- One of two arms that hold a camera head in front of a robot; folded by hand, then locked. 40 a year.
- Datum: the lower hinge axis and the arm's inner face. The inner faces are 70 mm apart.
- Lower end: an M6 screw clamps the arm outward against a fixed foot, through a toothed washer 16 mm across and 1 mm thick. Under the screw's head lies a hardened shim, 12.5 mm across and 0.5 mm thick. The foot blocks access from outside.
- The foot has a curved slot, 5 mm wide and 4 mm deep, at 10.5 mm radius. A 4 mm pin in the arm, on the side towards the head, runs in it and ends the fold.
- Upper end, 118 mm away: an M6 screw into a 14 mm cross axle between the arms. A 69 mm wide platform turns on this axle, so nothing may stick out inward there.
- Head 0.6 kg, shocks of 3 g; each hinge slips at about 5 Nm.
- The picture must not shake. Outdoors.

The two screws have to come from opposite sides: the lower one from inside, because the foot covers the outer face, and the upper one from outside, because the platform turns close to the inner face. Each gets a 13 mm counterbore, 6 mm deep, which leaves 4 mm under the head. The lower one has to admit the 12.5 mm shim, on which the 6 mm high head stands 0.5 mm out of the inner face; the platform does not reach that end.

The arm is 18 x 10 mm 6061 with round ends, milled from flat bar. At 5 Nm the weakest section, through the lower bore and its counterbore, has about 410 mm³ and sees 12 MPa; the size serves stiffness and the screw heads.

The 4 mm pin hole goes right through at 10.5 mm from the hinge. The pin then clears the toothed washer by 0.5 mm, and 2 mm of metal remains to the counterbore.

The outline is symmetrical about its long axis, so the same piece fits left and right. Powder coat protects it, but the hinge faces stay bare so that the washer's teeth bite metal.

CAD program (CadQuery, mm):

```python
"""Frame link. The two screw heads lie in opposite faces; the hinge's faces are left bare of powder."""

import cadquery as cq

FOLD_PIN_D = 4
FOLD_PIN_AT = 10.5
LINK_T = 10
LINK_W = 18
LINK_L = 118
LINK_SEAT = 6

LINK_BORE, LINK_COUNTERBORE = 6.1, 13

link = (
    cq.Workplane("XY")
    .center(LINK_L / 2, 0)
    .slot2D(LINK_L + LINK_W, LINK_W)
    .extrude(LINK_T)
    .faces("<Z")
    .workplane(origin=(0, 0, 0))
    .cboreHole(LINK_BORE, LINK_COUNTERBORE, LINK_SEAT)
    .faces(">Z")
    .workplane(origin=(LINK_L, 0, LINK_T))
    .cboreHole(LINK_BORE, LINK_COUNTERBORE, LINK_SEAT)
    .faces(">Z")
    .workplane(origin=(FOLD_PIN_AT, 0, LINK_T))
    .hole(FOLD_PIN_D)
)

result = link
```
